This piece carries a 29 kg injection pump on an engine's timing case and closes the pump's drive end. Datum: shaft axis and the case face; "behind" means toward the pump.

The case has a 208 mm bore and M10 threads at (-114, 4), (-46, -105), (86, -102), (112, 30), (52, 112), (-64, 94) mm, right and up seen from the engine. Their bolts go in from the pump side. The pump housing's face is 21 mm behind, with a 62 mm bore, M10 studs at (±56, 34) and M12 bolts at (±56, -34). The pump's rack cap, 18 mm across at (-13, 96.5), stands out past that face and ends 17.5 mm behind. The piece holds a bearing cup, 52 mm outside, with its shoulder 26.7 mm behind, and a 25 x 40 x 7 mm shaft seal.

The centre of gravity is 180 mm behind; vibration reaches 5 g. The bearing takes 7 kN. Both joints must hold oil. 1,500 a year.

Weight and 5 g together put 29 x 9.81 x 6 x 0.159 m = 270 Nm on the housing joint, about 1.6 kN on each upper stud. The plate between the two joints must be stiff, so I choose cast iron, sand cast with 2 degrees of draft, turned from both sides and painted.

The plate is 16 mm thick, 250 mm wide and 241 mm high, with a 12 mm radius of metal round each 11 mm lug hole. A 160 mm raised pad carries it 5 mm clear of the housing face and 1.5 mm clear of the rack cap.

A 207.92 mm pilot enters the timing case and a 61.96 mm spigot enters the housing. Each has an O-ring groove. The bearing seat is bored 0.03 mm under the cup's size, and the seal sits in a 40 mm bore at the front.

The M12 holes with their tap drill run 25 mm deep, more than the 21 mm available. Two bosses on the front keep them blind, so no oil escapes along the threads.

The model, in FreeCAD:

```python
"""Mounting flange. X runs along the shaft toward the engine, with the case face at x = 174; Y is right and Z up, seen from the engine."""

import math

import FreeCAD as App
import Part
from FreeCAD import Vector

DRAFT = 2

BEARING_X = 131
BEARING_D = 52
BEARING_W = 16.25
END_FLOAT = 0.05
SPIGOT_D = 62
CUP_SEAT_D = BEARING_D - 0.03
GROOVE_W = 2.7
DRIVE_END = 153
FLANGE_STUDS, FLANGE_BOLTS = [(-56, 34), (56, 34)], [(-56, -34), (56, -34)]

FLANGE_BACK = 158
FLANGE_FACE = 174
PILOT_D = 208
PILOT_END = 187
PILOT_RING = 180
SEAL_X = 166
SEAL_D = 40
LUGS, LUG_R, FLANGE_R = [(-114, 4), (-46, -105), (86, -102), (112, 30), (52, 112), (-64, 94)], 12, 110
BOLT_BOSS = [FLANGE_FACE - 1, (28, 26, 183)]  # keeps the bolts' holes blind
FLANGE_REAR = [BEARING_X, (SPIGOT_D - 2, SPIGOT_D - 0.04, 133), (SPIGOT_D - 0.04, 145), (58.8, 145 + GROOVE_W), (SPIGOT_D - 0.04, DRIVE_END)]
FLANGE_PILOT = [FLANGE_FACE, (PILOT_D - 0.08, PILOT_RING), (203.2, PILOT_RING + 4), (PILOT_D - 0.08, 186), (PILOT_D - 0.08, PILOT_D - 2, PILOT_END)]  # pilot 208 f7
FLANGE_BORE = [BEARING_X, (CUP_SEAT_D, BEARING_X + BEARING_W + END_FLOAT), (44, 160), (35, SEAL_X), (SEAL_D, FLANGE_FACE)]

X_AXIS = Vector(1, 0, 0)


def corners(rows):
    """A turned outline as (diameter, height) corners."""
    z, out = rows[0], []
    for *ds, to in rows[1:]:
        out += [p for p in ((ds[0], z), (ds[-1], to)) if p not in out[-1:]]
        z = to
    return out


def spin(rows):
    """A solid turned about the X axis."""
    points = [Vector(x, d / 2, 0) for d, x in corners(rows)]
    points = [Vector(points[0].x, 0, 0), *points, Vector(points[-1].x, 0, 0)]
    profile = Part.Face(Part.makePolygon(points + points[:1]))
    return profile.revolve(Vector(0, 0, 0), X_AXIS, 360)


def drill(body, x, spots, d, depth, pitch=0):
    """Plain and tapped holes; a tap drill goes three pitches further."""
    for y, z in spots:
        body = body.cut(Part.makeCylinder(d / 2, depth, Vector(x, y, z), X_AXIS))
        if pitch:
            body = body.cut(Part.makeCylinder((d - pitch) / 2, depth + 3 * pitch, Vector(x, y, z), X_AXIS))
    return body


def outline_arcs():
    """The flange outline as (centre, radius, start angle, end angle) arcs, joined by straight lines."""
    ends = LUGS[1:] + LUGS[:1]
    normals = [math.atan2(y0 - y1, z1 - z0) for (y0, z0), (y1, z1) in zip(LUGS, ends)]
    # outward normal of an edge (dy, dz) is (dz, -dy)
    arcs = []
    for i, (y, z) in enumerate(LUGS):
        a = normals[i]
        turn = (a - normals[i - 1]) % (2 * math.pi)
        arcs.append(((y, z), LUG_R, a - turn, a))
        reach = y * math.cos(a) + z * math.sin(a) + LUG_R
        if reach < FLANGE_R:
            # the round flange stands out between these lugs; its inner corners have no radius at the back
            half = math.acos(reach / FLANGE_R)
            first, last = [(FLANGE_R * math.cos(b), FLANGE_R * math.sin(b)) for b in (a - half, a + half)]
            arcs.append((first, 0, a, a - half))
            arcs.append(((0, 0), FLANGE_R, a - half, a + half))
            arcs.append((last, 0, a + half, a))
    return arcs


def drafted_flange(height):
    """The flange plate, narrowing by the draft from its back."""
    slope = math.tan(math.radians(DRAFT))
    arcs = outline_arcs()

    def at(arc, angle, h):
        (y, z), r = arc[:2]
        r -= h * slope
        return Vector(FLANGE_BACK + h, y + r * math.cos(angle), z + r * math.sin(angle))

    faces = []
    back, front = [], []
    for arc, following in zip(arcs, arcs[1:] + arcs[:1]):
        (y, z), r, start, end = arc

        # round side
        low = min(start, end)
        side = Part.LineSegment(at(arc, low, 0), at(arc, low, height)).toShape()
        faces.append(side.revolve(Vector(0, y, z), X_AXIS, math.degrees(abs(end - start))))
        for edges, h in ((back, 0), (front, height)):
            if abs(r - h * slope) > 1e-6:
                edges.append(Part.Arc(at(arc, start, h), at(arc, (start + end) / 2, h), at(arc, end, h)).toShape())

        # flat side
        p0, p1 = at(arc, end, 0), at(arc, end, height)
        q0, q1 = at(following, following[2], 0), at(following, following[2], height)
        if p0.distanceToPoint(q0) > 1e-6:
            faces.append(Part.Face(Part.makePolygon([p0, q0, q1, p1, p0])))
            back.append(Part.LineSegment(p0, q0).toShape())
            front.append(Part.LineSegment(p1, q1).toShape())

    faces += [Part.Face(Part.Wire(back)), Part.Face(Part.Wire(front))]
    return Part.Solid(Part.Shell(faces))


# casting
part = drafted_flange(FLANGE_FACE + 2 - FLANGE_BACK)
part = part.fuse(spin([BEARING_X - 2, (SPIGOT_D + 4, SPIGOT_D + 6, DRIVE_END - 2), (160, 166, FLANGE_BACK), (PILOT_D - 10, FLANGE_FACE), (PILOT_D + 6, PILOT_D + 4, PILOT_END + 2)]))
part = part.cut(spin([FLANGE_FACE, (180, 188, PILOT_END + 2)]))
for y, z in FLANGE_BOLTS:
    part = part.fuse(spin(BOLT_BOSS).translated(Vector(0, y, z)))

# turning
part = part.common(spin(FLANGE_REAR + [(300, FLANGE_FACE)] + FLANGE_PILOT[1:]))
part = part.cut(spin(FLANGE_BORE))

# engine bolts, studs, bolts
part = drill(part, FLANGE_BACK, LUGS, 11, 18)
part = drill(part, DRIVE_END, FLANGE_STUDS, 10, 13, 1.5)
part = drill(part, DRIVE_END, FLANGE_BOLTS, 12, 20, 1.75)

result = part.removeSplitter()
Part.show(result)
```
